Beside a machine's column hangs a loop of cable conduit, and its moving end rides on the lift carriage, which travels 1,200 mm. This part holds that end. Take the carriage's centre line and its front face as datum: the conduit's M50 fitting stands upright 260 mm to the right and 55 mm ahead. It has a 64 mm flange below and 14 mm of thread for a nut 7 mm high and 60 mm across flats. A fixed sheet-metal guard stands between 179 and 202 mm to the right and reaches 35 mm ahead of the face; the arm must pass it freely. The front face is free for fastening from 90 to 170 mm. Conduit and cables weigh about 30 N. Sixty a year are made.

The fitting sits outside the guard and the carriage inside it, so the arm has to reach round the guard's front edge. A flat 6 mm plate of S235 does this without a bend if its outline is cut as a hook. It is welded to the carriage over 80 mm, runs forward, passes 10 mm in front of the guard, and comes back beside it with 13 mm to spare.

The neck there is 55 mm wide. With 30 N about 100 mm out, 3 N m on 330 mm³ is 9 MPa, so knocks matter more than the load.

The thickness also suits the fitting: 6 mm of plate and 7 mm of nut use 13 of the thread's 14 mm. Round the hole the plate is 90 mm square, which backs the whole flange and nut. The hole is 50.5 mm wide, because one of 50 mm would be no wider than the M50 thread, and paint would narrow it further, so the fitting might not go in. With 0.1 mm of paint on its wall, 50.3 mm is left. Free corners are rounded to 10 mm, as people reach past them.

The model, in CadQuery:

```python
"""Loop arm. x runs to the right from the carriage's centre line, and y to the rear; the carriage's front face is at y = 235, and the plate's underside at z = 0."""

import cadquery as cq

CHOCK_T = 2  # column and carriage are too large for the mill once welded: the seats of guides and screw are cast true on them in steel-filled epoxy
FACE_Y = 200
BOX_Y = 340
BED_T = 16
BLOCK_H = 70
RAIL_Y = BOX_Y - BED_T - CHOCK_T
BLOCK_Y = RAIL_Y - BLOCK_H
CARRIAGE_T = 15
PLATE_Y = BLOCK_Y - CHOCK_T - CARRIAGE_T
SHELF_W = 340
LOOP_X = 260
LOOP_YS = (180, 480)
LOOP_T = 6
LOOP_HOLE = 50.5  # clears the fitting's M50 thread, paint included


inner, outer, front, clear = 90, LOOP_X + 45, LOOP_YS[0] - 45, FACE_Y - 10
result = (
    cq.Workplane("XY")
    .polyline([
        (inner, PLATE_Y),
        (inner, front),
        (outer, front),
        (outer, LOOP_YS[0] + 45),
        (LOOP_X - 45, LOOP_YS[0] + 45),
        (LOOP_X - 45, clear),
        (SHELF_W / 2, clear),
        (SHELF_W / 2, PLATE_Y),
    ])
    .close()
    .extrude(LOOP_T)
    .edges("|Z and (not >Y)")
    .fillet(10)
    .faces(">Z")
    .workplane(origin=(LOOP_X, LOOP_YS[0], LOOP_T))
    .hole(LOOP_HOLE)
)
```
